Please stiffen the housing of a rope sheave against sideways pull. The housing has two upright 10 mm cover plates on a flat base, one each side of the sheave. The axle sits in both, 313 mm above the base, but is bolted endways to only one of them and can slide in the other. Ropes that lead off by up to 3 degrees can push the axle sideways with 3 kN.

Two stiffeners go on the outside of each cover, 140 mm either side of the axle. From the cover's outer surface the base runs out another 60 mm. Base bolts with 24 mm hexagon heads stand 33 mm out from the cover, at 61 and 183 mm from the axle's line, and need a spanner. At the stiffener's place the cover is about 615 mm high. Four housings per machine, two machines a year, dusty hall.

The sideways push bends the covers most at the base and least at the top. The rib follows that: 45 mm deep over its lowest third, then tapering to 12 mm.

The push enters the cover to which the axle is bolted. Suppose the two ribs on that cover took everything, without help from the covers or the other two ribs. Each would see 3,000 x 313 / 2 = 470,000 N mm. A section of 10 x 45 mm answers with 139 MPa, which leaves S355 a factor of 2.5 against yield.

It is 490 mm tall, so it runs 177 mm past the axle and backs the cover on both sides of the bore. On the base it stops 15 mm short of the edge, which leaves a place for the weld. At 10 mm thick it stands between two bolts and lets a spanner on to both.

A flat plate, laser-cut with its edges broken, needs no other work before welding. All sixteen are alike.

The model, in CadQuery:

```python
"""Cover rib, drawn lying flat: from the corner between cover and base, x runs outward, y up the cover and z through the thickness."""

import cadquery as cq

COVER_T = 10
COVER_RIB_H = 490
COVER_RIB_W = 45

length = COVER_RIB_H
width = COVER_RIB_W
thickness = COVER_T

plate = (
    cq.Workplane("XY")
    .polyline([(0, 0), (width, 0), (width, length / 3), (12, length), (0, length)])
    .close()
    .extrude(thickness)
    .edges(cq.selectors.NearestToPointSelector((width, length / 3, thickness / 2)))
    .fillet(20)
    .edges(cq.selectors.NearestToPointSelector((12, length, thickness / 2)))
    .fillet(3)
)

result = plate
```
